When our little quadcopter hits a gate nose first, its 7.8 g battery runs forward against a printed wall. I'd like something between them.

The wall closes the front of a bay 17.8 mm wide. Heights are from the ground: the wall's top is at 7.0 mm, and the runners the cell slides on are at 1.2 mm. The cell is a foil pouch, 17 mm wide and 7 mm thick, with all its front edges rounded to about 1.4 mm. It is 38 mm long in a bay 32 mm deep from the wall's face, and at least 7 mm must stand out at the rear for fingers. A rubber band pulls it forward with a few newtons all the time. Cells are changed after every flight. Quantity: 30 a year.

A foil pouch shouldn't meet a hard printed edge, so the cushion has to cover the whole flat of the cell's end. Inside the rounded edges that flat is about 14 x 4 mm. The pad is 16 x 5.6 mm, which covers it and still leaves 0.9 mm to each side of the bay. With its top edge level with the wall's, its lower edge is 0.2 mm above the runners.

It is self-adhesive foam, 2 mm thick, cut from sheet. The cell then stands 38 + 2 − 32 = 8 mm out of the bay, enough to grip. The corners are rounded to 1 mm.

CAD program (FreeCAD, mm):

```python
"""Stop pad, drawn lying flat.

The origin is the middle of the face that the cell meets, 4.2 mm above the ground. In place y points up, and z points forward to the wall."""

import FreeCAD as App
import Part
from FreeCAD import Vector

FOAM_R = 1
STOP_PAD_W, STOP_PAD_H, STOP_PAD_T = 16, 5.6, 2  # foam on the cradle's end wall


def make_foam(length, width, r, thickness):
    foam = Part.makeBox(length, width, thickness, Vector(-length / 2, -width / 2, 0))
    upright = [e for e in foam.Edges if abs(e.BoundBox.ZLength - thickness) < 1e-3]
    return foam.makeFillet(r, upright)


result = make_foam(STOP_PAD_W, STOP_PAD_H, FOAM_R, STOP_PAD_T)
Part.show(result)
```
